The hub turns with a servo motor's shaft and carries the friction disc of its holding brake. The disc must slide along it by 0.15 mm each time the brake is freed.

Datum is the face of the ball bearing behind the hub. The shaft is 9.98 mm in diameter there. A 3 × 3 × 8 mm key, centred 5.3 mm from the datum, stands 1.2 mm out of the shaft. A circlip closes the space at 10.15 mm or a little more. The disc lies between 5 and 7.5 mm; its square hole measures 14.58 mm across the flats, with 1.5 mm corner radii. The rest of the brake is slid over the hub afterwards, through 20 mm bores.

The brake holds up to 1.65 N m. The disc may turn on the hub by 1.5 degrees in all, no more. It runs dry. Yearly need: 6,000.

The same section from end to end suits pressing and sintering: square, bore and keyway come out of one die. Only the bore and the four flats are then brought to size, since they set the fit.

The flats are 14.5 mm apart, 0.04 mm clear on each side. They bear near their ends, 5.25 mm from the middle, so the disc turns by 2 × 0.04 / 5.25 rad, or 0.9 degrees. The corners have a 2 mm radius against the disc's 1.5 mm, so the flats carry and the corners stay free. Over the corners the hub measures 18.8 mm and passes the 20 mm bores.

The keyway points to a corner, where at least 1.6 mm of metal is left round it. Under a flat it would be only 0.85 mm. The key's straight 5 mm carry 330 N at 1.65 N m, 55 MPa.

At 10 mm long, the hub has at least 0.15 mm of end play between bearing and circlip.

CAD program (CadQuery, mm):

```python
"""Brake hub. Its keyway points to a corner."""

import cadquery as cq

LAND_D = 10
BRAKE_KEY = (3, 1.8, 1.4)
HUB_AF = 14.5
HUB_CORNER = 2
HUB_L = 10


def keyed_bore(d, key, length):
    width, _, depth = key
    keyway = cq.Workplane("XY").box(
        d / 2 + depth, width + 0.04, length, centered=(False, True, False)
    )
    return cq.Workplane("XY").circle(d / 2).extrude(length).union(keyway)


hub = (
    cq.Workplane("XY")
    .box(HUB_AF, HUB_AF, HUB_L, centered=(True, True, False))
    .edges("|Z")
    .fillet(HUB_CORNER)
    .rotate((0, 0, 0), (0, 0, 1), 45)
    .cut(keyed_bore(LAND_D, BRAKE_KEY, HUB_L))
)

result = hub
```
